Under each motor of a palm-sized drone goes a foot that the craft stands and lands on, with 10 N upward at x = 14 mm (pivot at x = 0, motor axis at x = 17, floor at z = 0). It closes a motor pod whose rim is at z = 7.2, with a bore of 6.36 mm there and slots 1.8 mm wide in both flanks from z = 8.25, and it must keep the 6 mm motor, which ends at z = 9.7, from dropping out, yet pull off for a repair. Two 0.5 mm leads leave the motor's end, turn up through a notch in the pod's inner side and run along a 3.2 mm wide channel that is open below at z = 14.6, from x = 2.8 to the pod; none of this may show. The craft's body covers the channel from below as far as x = 6.2. Yearly need: 1.2 million.

Leg, motor stop and lead cover are one snap-in ABS moulding, so there is no screw to drive 1.2 million times. A 6.2 mm plug enters the pod and ends at z = 9.5, 0.2 mm below the can, so the foot seats on the rim before it touches the motor.

Two barbs reach 0.31 mm past the bore into the slots. Their lower faces slope at 35°, so a firm pull, estimated at 30 N, frees them. The spring comes from the lead pocket: 2.9 mm wide, it slits the plug in two, and the fin's walls bend inward.

The fin is about 5 mm wide under the pod and slants in toward the pivot, so it meets the floor close to the load at x = 14. The leads turn in its hollow and rise along its inner side. A strip 3.1 mm wide and 1.05 mm thick then closes the beam's channel from x = 4, where the body still covers it, to the pod. The parting line steps along fin, barbs and strip, so the mould needs no slides.

The model, in CadQuery:

```python
"""Foot."""

import math
import cadquery as cq

ARM = 17  # fold axis to rotor axis
RIB = 1.05
DRAFT = 1.0
PLAY = 0.1
SEAM_Z = 14.5  # where the two shells meet
BARREL_R = 4.0
BEAM_W, BEAM_Z, BEAM_TOP = 5.5, SEAM_Z + PLAY, 22.3
CHANNEL = 3.2
POD_R = 4.6
POD_Z = 7.2
SLOT_W = 1.8
FIN_IN, FIN_OUT, FIN_TOE, FIN_EDGE = 5.6, 4.1, 1.3, 0.8
BARB, BARB_Z, BARB_SLOPE, MOTOR_PLAY, HOLLOW_W = 0.38, 8.75, 35, 0.2, 2.9
MOTOR_D = 6
MOTOR_L = 17
MOTOR_TOP = 26.7


def tan(angle):
    return math.tan(math.radians(angle))


def near(*place):
    return cq.selectors.NearestToPointSelector(place)


def pod_radius(z):
    return POD_R - abs(BEAM_TOP - z) * tan(DRAFT)


def foot_hollow():
    """The pocket in the fin in which the motor's leads turn. It slits the plug in two, so that the fin's walls are the barbs' springs."""
    top, inner = MOTOR_TOP - MOTOR_L - MOTOR_PLAY, ARM - FIN_IN + 1.15
    wide, narrow = HOLLOW_W / 2, HOLLOW_W / 2 - top * tan(DRAFT)
    section = (
        cq.Workplane("YZ")
        .polyline([(-narrow, 0), (narrow, 0), (wide, top), (-wide, top)])
        .close()
        .extrude(2 * ARM)
    )
    return (
        cq.Workplane("XZ", origin=(0, BEAM_W, 0))
        .polyline([(inner, top), (inner + 0.1, 1.5), (ARM - 1.6, 1.5), (ARM + 2.65, POD_Z), (ARM + POD_R, POD_Z), (ARM + POD_R, top)])
        .close()
        .extrude(2 * BEAM_W)
        .intersect(section)
    )


def make_foot():
    """In the arm's frame: slanted fin, plug under the motor, and the cover of the leads."""
    half, motor_end, plug = BEAM_W / 2 - 0.07, MOTOR_TOP - MOTOR_L - MOTOR_PLAY, MOTOR_D / 2 + 0.1
    section = (
        cq.Workplane("YZ")
        .moveTo(0.62 - half, -1)
        .lineTo(half - 0.62, -1)
        .threePointArc((half - 0.2, POD_Z), (half, BEAM_Z + 1))
        .lineTo(-half, BEAM_Z + 1)
        .threePointArc((0.2 - half, POD_Z), (0.62 - half, -1))
        .close()
        .extrude(2 * ARM)
    )
    foot = (
        cq.Workplane("XZ", origin=(0, BEAM_W, 0))
        .polyline([(ARM + FIN_OUT + 1.5, POD_Z + 2), (ARM - FIN_TOE, 0), (ARM - FIN_IN + 0.15, 0), (ARM - FIN_IN, BEAM_Z), (ARM + FIN_OUT + 1.5, BEAM_Z)])
        .close()
        .extrude(2 * BEAM_W)
        .edges(near(ARM - FIN_TOE, 0, 0))
        .fillet(4)
        .edges(near(ARM - FIN_IN, 0, 0))
        .fillet(1.5)
        .intersect(section)
        .edges(near(ARM - FIN_IN, -half, POD_Z) + near(ARM - FIN_IN, half, POD_Z))
        .fillet(FIN_EDGE)
    )

    # room for the pod
    pod = cq.Solid.makeCone(pod_radius(POD_Z) + 0.05, POD_R + 0.05, BEAM_TOP - POD_Z, cq.Vector(ARM, 0, POD_Z))
    foot = foot.cut(cq.Workplane(obj=pod)).cut(
        cq.Workplane("XY", origin=(ARM + 0.5 - POD_R + 0.25, 0, POD_Z))
        .box(4 * POD_R, 2 * POD_R, POD_Z + 1, centered=(False, True, False))
    )
    foot = foot.union(
        cq.Workplane("XY", origin=(ARM, 0, POD_Z))
        .circle(plug)
        .extrude(motor_end - POD_Z)
        .faces(">Z")
        .edges()
        .chamfer(0.3)
    )

    # two barbs catch in the pod's slots; their sloping faces let go at a pull of about 30 N
    barb_w = SLOT_W - 0.3
    for s in (-1, 1):
        foot = foot.union(
            cq.Workplane("YZ", origin=(ARM - barb_w / 2, 0, 0))
            .polyline([
                (s * (plug - 0.35), BARB_Z - (BARB + 0.35) / tan(BARB_SLOPE)),
                (s * (plug + BARB), BARB_Z),
                (s * (plug + BARB), BARB_Z + 0.1),
                (s * (plug + 0.03), motor_end),
                (s * (plug - 0.35), motor_end),
            ])
            .close()
            .extrude(barb_w)
        )

    # hollow in which the leads turn
    foot = foot.cut(
        cq.Workplane("XY", origin=(ARM, 0, POD_Z))
        .circle(plug - RIB - 0.15)
        .extrude(motor_end - POD_Z)
    ).cut(foot_hollow())

    # strip that closes the beam's channel
    return foot.union(
        cq.Workplane("XY", origin=(BARREL_R, 0, BEAM_Z))
        .box(ARM - POD_R - BARREL_R - 0.1, CHANNEL - PLAY, RIB, centered=(False, True, False))
    )


result = make_foot()
```
